Two control cards stand upright on a power module's main board. Each needs twenty connections to it and has no other support. Sizes are in mm from the middle of the connector's footprint, on the main board's top face.

- Main board: 1.6 thick, with two rows of ten 1.0 holes at 2.54 pitch, the rows at ±1.27.
- Card: 1.6 thick, with its near face 2.54 to one side of the datum and its lower edge 0.5 above the board.
- Card holes: 1.0, two rows of ten at 2.54 pitch, at heights 4.03 and 6.57.
- The card's top is 29 above the board, and it carries only small parts.
- Currents are those of signals and a 12 V supply.
- Both ends are soldered.
- Needed: 40,000 a year, two to a module.

A card that is soldered in for life needs no plug, so a catalogue right-angle pin header does both jobs, connection and support. I choose a 2 x 10 header at 2.54 mm pitch, with brass pins in PBT.

The insulating body is 5.08 x 25.4 mm and 2.54 mm high, and sits flat on the main board. The pins, 0.75 mm across, go down through the board and stand out 1.1 mm below it for soldering. Above the body they rise and turn toward the card. The row next to the card turns at 4.03 mm and the far row at 6.57 mm, so the rows never cross. They pass through the card and stand out 1.1 mm behind it.

Two rows at different heights also hold the card against tipping, which a single row would do only by bending its pins.

The part in FreeCAD (millimetres):

```python
"""Card header."""

import FreeCAD as App
import Part
from FreeCAD import Vector

PCB_T = 1.6
PITCH = 2.54
HEADER = {2 * k + r + 1: ((r - 0.5) * PITCH, (k - 4.5) * PITCH) for k in range(10) for r in (0, 1)}
CARD_PINS = {n: (y, 5.3 + x) for n, (x, y) in HEADER.items()}
LEAD_OUT = 1.1

BODY = (2 * PITCH, 10 * PITCH, PITCH)  # width, length, height

d, back = 0.75, -PITCH - PCB_T - LEAD_OUT
length, top = PCB_T + LEAD_OUT, 1

body = Part.makeBox(*BODY, Vector(-BODY[0] / 2, -BODY[1] / 2, 0))

pins = []
for n, (x, y) in HEADER.items():
    z = CARD_PINS[n][1]
    lead = Part.makeCylinder(d / 2, length + top, Vector(x, y, -length))
    side = d + 0.1
    post = Part.makeBox(side, side, z + d, Vector(x - side / 2, y - side / 2, 0))
    pin = Part.makeCylinder(d / 2, x - back, Vector(back, y, z), Vector(1, 0, 0))
    pins += [lead, post, pin]

result = body.multiFuse(pins).removeSplitter()
Part.show(result)
```
